We need the main enclosure of a benchtop water purifier, 2,000 a year. Datum: mid-width x 0, the plane where the front cover meets it y 0 (rearward plus), bench z 0.

The steel chassis has its floor's top at z 14, M4 nuts at x ±95.5, z 32, and a rear wall at y 212. The floor's nose, 168 mm wide, runs forward under your front wall to y −80. A pivot frame behind your front face takes M4 screws at x ±40 and ±60, z 366. It puts up to 142 N downward, or 14.5 N·m of sideways tilt, on you.

These pass through: two 6 mm tubes to each cartridge, at x −72 and −48 and at x 24 and 48, z 309, which rise 40 mm when a cartridge is changed; a 40 mm nut at x 82, z 338; a 17 mm wide spout at x 0, z 26.5 to 53; and from above a 22 mm hub at y 23. Keep the rear foot clear behind y 192, up to z 37.

The cover brings hooks at x ±107.5 to 109.4, z 295, whose barbs reach out to x ±110.9 behind your front wall, and pairs of ledges 12.5 mm apart about z 50, which reach in to x ±100. It must be guided before its hooks arrive. Stay within 270 wide and 430 high. Surfaces are wiped.

One hood closes top, sides and front, and stays open at the rear and below, so it draws off its core in one direction. Injection-moulded ABS with 3 mm walls suits 2,000 a year and gives a surface that wipes clean. The half width grows from 114.5 to 117 mm over 215 mm of depth, which is the draft.

The front wall carries the pivot's load and stands directly on the chassis floor. Even at its windows, where some 95 mm of its width remains, I estimate only about 2 MPa under the tilt.

The tubes get windows of 44 × 62 mm, and the nut a 41 mm hole. The hub's hole in the roof is 24 mm at its foot and needs a slide.

For the cover, ramped rails 12 mm high reach 28 mm forward at z 50 and lift it into line. Ribs above and below each hook back its side walls. The hook openings, 4.5 × 17 mm, are flared at the front so that the hooks find them.

The model, in build123d:

```python
"""Housing."""

import math
from functools import cache
from build123d import *

X, Y, Z = Vector(1, 0, 0), Vector(0, 1, 0), Vector(0, 0, 1)
SIDES, CORNERS = (-1, 1), ((-1, -1), (1, -1), (1, 1), (-1, 1))
DEPTH = 215
WALL = 3
HALF, TOP, CROWN = (114.5, 115.75, 117), (392, 407, 415), (35, 50, 58)
STEP_Z, SILL = (103, 194, 232), (6.5, 5.25, 4)
STEP, CROWN_RISE, SHOULDER_R, BELLY_Z, BELLY = 3, 6, 44, 245, 9600
NOTCH = [(192, -5), (192, 37), (199, 50), (DEPTH + 5, 57)]  # room for the connections: y, z
WINDOW, WINDOW_X, WINDOW_Z = (44, 62), (-60, 36), 325  # each cartridge's tubes reach it through one
GUIDE_PLAY, SIDE_GUIDES, RAIL_X, RAIL_Z, RAIL_H = 0.2, (272, 318), 102, 50, 12  # they locate the cover before its hooks arrive
SPRUE_D, SPRUE_Z = 8, 200
PAD_Z = 295
LEDGE_X = 109.7
HOOK_WAY = 4.5
PIVOT_Y = 23
HUB_Z = 390.5
STUB_D = 16
HUB_D = STUB_D + 2 * WALL
BEAM_Z = 366
SHELL = 2.5
SHEET = 2
FLOOR_Z = 12
DECK = FLOOR_Z + SHEET
NOSE_HALF = 84
TAB_Z = 32
TABS, BARS, BEAM_SCREWS = ([(s * x, z) for s in SIDES] for x, z in ((95.5, TAB_Z), (60, BEAM_Z), (40, BEAM_Z)))
UV_X = 82
UV_Z = 338
UV_NUT_D = 40
TRAY_FLOOR = 15
TRAY_H = 17
POCKET = 22
SPOUT = 17


def slope(degrees):
    return math.tan(math.radians(degrees))


def peg(at, way, d, length, draft=0):
    """A round peg or hole, which narrows by its draft."""
    plane = Plane(at, z_dir=way)
    return Solid.make_cone(d / 2, d / 2 - length * slope(draft), length, plane) if draft else Solid.make_cylinder(d / 2, length, plane)


def between(*outlines):
    """The body with straight sides through polygons."""
    return Solid.make_loft([Wire.make_polygon(points) for points in outlines], ruled=True)


def across(outline, half, draft=0):
    """An outline of (y, z), drawn out to both sides; it narrows toward +y by its draft."""
    return between(*([(s * (half - (y - outline[0][0]) * slope(draft)), y, z) for y, z in outline] for s in SIDES))


def rib(at, way, thick, wide, long):
    """A flat rib or tab with draft; it is thick along the first axis of its plane."""
    plane = Plane(at, *way)
    return between(*([plane.from_local_coords((s * (thick / 2 - h * slope(0.8)), t * (wide / 2 - h * slope(0.8)), h))
                      for s, t in CORNERS] for h in (0, long)))


def flank(half, z):
    """The sides bow out a little."""
    return half - (z - BELLY_Z) ** 2 / BELLY


def arch(k, y, inset, sill):
    """The housing's section: step, shoulder and crown."""
    half, top, crown, step, r = HALF[k] - inset, TOP[k] - inset, CROWN[k] - inset / 3, STEP_Z[k] - inset / 3, SHOULDER_R - inset
    eave = top - CROWN_RISE
    low = [(flank(half + STEP, z), y, z) for z in (sill, (sill + step) / 2, step - 6)]
    high = [(flank(half, z), y, z) for z in (step, (step + eave - r) / 2, eave - r)]
    x = high[2][0]
    return [
        Edge.make_three_point_arc(*low), Edge.make_line(low[2], high[0]), Edge.make_three_point_arc(*high),
        Edge.make_bezier(high[2], (x - 0.5, y, eave - 0.42 * r), (x - 0.42 * r, y, eave - 1.2), (x - r, y, eave - 0.6)),
        Edge.make_bezier((x - r, y, eave - 0.6), (crown + 3, y, eave), (crown + 7, y, eave - 0.6), (crown, y, top - 1))]


@cache
def hood_body(inset=0, front=0, past=0, sill=None):
    wires = []
    for k, y in enumerate((front, DEPTH / 2, DEPTH + past)):
        edges = arch(k, y, inset, SILL[k] if sill is None else sill)
        foot, peak = edges[0] @ 0, edges[-1] @ 1
        roof = Edge.make_three_point_arc(peak, (0, y, peak.Z + 1), (-peak.X, y, peak.Z))
        wires.append(Wire([Edge.make_line((-foot.X, y, foot.Z), foot), *edges, roof, *(e.mirror(Plane.YZ) for e in edges)]))
    return Solid.make_loft(wires)


def notch():
    return across([*NOTCH, (DEPTH + 5, -5)], 200)


def cover_guides():
    """The right rail, whose ramps lead the cover up or down, and the guides that back its wall above and below the hook"""
    half = RAIL_H / 2
    side = [(1, -half), (-12, 0.2 - half), (-28, 3 - half), (-28, half - 7), (-12, half - 0.2), (1, half)]
    guides = [between(*([(RAIL_X + t * (1.2 + y * slope(0.6)), y, RAIL_Z + z) for y, z in side] for t in SIDES))]
    for z in SIDE_GUIDES:
        x = flank(HALF[0] - WALL, z) - GUIDE_PLAY
        top = [(x - 7, 1), (x - 6.7, -18), (x - 5, -18), (x - 10 * slope(6.7), -10), (x + slope(6.7), 1)]
        guides.append(between(*([(u, y, z + t * (1.2 + y * slope(0.6))) for u, y in top] for t in SIDES)))
    return guides


@cache
def make_housing():
    with BuildPart() as housing:
        add(hood_body())
        add([hood_body(WALL, WALL, 1, -1), notch(), pivot_hole()], mode=Mode.SUBTRACT)
        for s in SIDES:  # guides for the cover
            add(rib((s * 105.2, 1, 26.5), (X, -Y), 2.4, 9, 26))
            add(rib((s * 56, 1, 380.2), (Z, -Y), 2.4, 20, 5))
            flare = [(LEDGE_X - HOOK_WAY / 2, y, grown) for y, grown in ((WALL / 2, 0), (-WALL / 2, 2))]  # lead-in of the hook's opening
            add(between(*([(s * x + u * (HOOK_WAY / 2 + g), y, PAD_Z + v * (8.5 + g)) for u, v in CORNERS] for x, y, g in flare)), mode=Mode.SUBTRACT)
        add([*cover_guides(), *(guide.mirror(Plane.YZ) for guide in cover_guides())])
        with BuildSketch(Plane.XZ):  # openings of the front wall
            with Locations(*[(x, WINDOW_Z) for x in WINDOW_X]):
                RectangleRounded(*WINDOW, 8)
            with Locations((UV_X, UV_Z)):
                Circle(UV_NUT_D / 2 + 0.5)
            with Locations((0, DECK + TRAY_FLOOR - SHELL - 1)):
                RectangleRounded(SPOUT + 3, TRAY_H + POCKET - TRAY_FLOOR + SHELL + 2.5, 1.5, align=(Align.CENTER, Align.MIN))
            with Locations(*[(s * (LEDGE_X - HOOK_WAY / 2), PAD_Z) for s in SIDES]):
                Rectangle(HOOK_WAY, 17)
            with Locations(*TABS, *BARS, *BEAM_SCREWS):
                Circle(2.25)
            with Locations((0, SPRUE_Z)):
                Circle(SPRUE_D / 2)
            Rectangle(2 * NOSE_HALF + 2, 2 * DECK)  # the wall stands on the floor's nose
        extrude(amount=-WALL - 0.5, mode=Mode.SUBTRACT)
    return housing.part


def pivot_hole():
    return peg((0, PIVOT_Y, HUB_Z - 2), Z, HUB_D + 2, 50, -1)


result = make_housing()
```
